Five syringe pumps of 2 kg each stand in a row at the back of a laboratory machine's deck. This piece holds them and covers their front and top.

Datum: deck top z 0, x to the rear, y along.
- Pump faces: x 187, centred at y 788, 854, 920, 986 and 1052. Each has M3 threads at (y - 25, z 25) and (y + 25, z 245); bodies reach z 258.
- In front of each face stand a 30 mm valve at z 222 and a plunger arm 8 mm wide, which moves between z 48 and 118.
- Six 7 mm tube bushings: y 1125 to 1205 at 16 pitch, z 235.
- Deck threads M4: x 171, y 821, 1019 and 1200.
- A rear wall stands at x 340, 262 high.
- On top: an ioniser bar, 260 g, M3 threads at x 197, y 805 and 1205.
- Room along y: 745 to 1250.
- Solvent splashes; 30 a year.

One folded sheet can do all of this: a foot on the deck, an upright front that the pumps screw to, and a top that runs back to the rear wall and carries the ioniser. I use 2 mm 5052, which bends without cracking at an inner radius of 2 mm and stands up to splashes.

The foot turns forward, so its three screws are driven from above, in front of the pumps. Two of them lie midway between pumps, where the driver passes the valves.

Each pump gets one slot, 34 mm wide, from z 40 to 240. It clears the valve by 2 mm a side and the plunger arm by 8 mm at the bottom of its stroke. The 32 mm webs between the slots tie the top and the pumps' upper screws to the foot; one long opening for all five would cut them away.

Slots, bushing holes and screw holes are all laser-cut in the flat, before the two bends. No tool has to be made for 30 a year.

The part in OpenSCAD (millimetres):

```openscad
// Pump housing.

$fn = 96;
eps = 0.01;

M3_CLEAR = 3.4;
M4_CLEAR = 4.5;
SIDES = [-1, 1];

function row(count, pitch, middle = 0) =
    [for (i = [0 : count - 1]) middle + pitch * (i - (count - 1) / 2)];

TUBE_BUSH = 7;
HOUSING_X = [185, 340];
HOUSING_H = 262;
HOUSING_T = 2;
FOOT_X = 162;
PUMP_Y = [747, 1250];
PUMP_YS = row(5, 66, 920);
VALVE_Z = 222;
SOLVENT_YS = row(6, 16, 1165);
SOLVENT_Z = 235;
HOUSING_SCREW_X = 171;
HOUSING_SCREW_YS = [821, 1019, 1200];
IONISER_X = 197;
IONISER_Y = 1005;

function arc(centre, r, from, to, steps = $fn / 4) =
    [for (i = [0 : steps])
        let (a = from + (to - from) * i / steps)
        centre + r * [cos(a), sin(a)]];

// The section (x, z) of the sheet, bent at an inner radius of its thickness.
module section() {
    t = HOUSING_T;
    low = [HOUSING_X[0] - t, 2 * t];
    high = [HOUSING_X[0] + 2 * t, HOUSING_H - 2 * t];
    polygon(concat(
        [[FOOT_X, 0]],
        arc(low, 2 * t, -90, 0),
        arc(high, t, 180, 90),
        [[HOUSING_X[1], HOUSING_H - t], [HOUSING_X[1], HOUSING_H]],
        arc(high, 2 * t, 90, 180),
        arc(low, t, 0, -90),
        [[FOOT_X, t]]
    ));
}

module oblong(u, v, radius) {
    translate([u[0] + radius, v[0] + radius])
        offset(r = radius)
            square([u[1] - u[0] - 2 * radius, v[1] - v[0] - 2 * radius]);
}

// Foot, front and top in one sheet.
module housing(y) {
    translate([0, y[1], 0])
        rotate([90, 0, 0])
            linear_extrude(y[1] - y[0])
                section();
}

// Openings in the front, drawn in (y, z).
module front_openings() {
    for (y = PUMP_YS) {
        oblong([y - 17, y + 17], [40, VALVE_Z + 18], 3);
        // Pump screws
        for (s = SIDES)
            translate([y + s * 25, 135 + s * 110])
                circle(d = M3_CLEAR);
    }
    for (y = SOLVENT_YS)
        translate([y, SOLVENT_Z])
            circle(d = TUBE_BUSH);
}

difference() {
    housing(PUMP_Y);

    translate([HOUSING_X[0] - eps, 0, 0])
        rotate([90, 0, 90])
            linear_extrude(HOUSING_T + 2 * eps)
                front_openings();

    // Housing screws, through the foot
    for (y = HOUSING_SCREW_YS)
        translate([HOUSING_SCREW_X, y, -eps])
            cylinder(d = M4_CLEAR, h = HOUSING_T + 2 * eps);

    // Ioniser screws, through the top
    for (s = SIDES)
        translate([IONISER_X, IONISER_Y + s * 200, HOUSING_H - HOUSING_T - eps])
            cylinder(d = M3_CLEAR, h = HOUSING_T + 2 * eps);
}
```
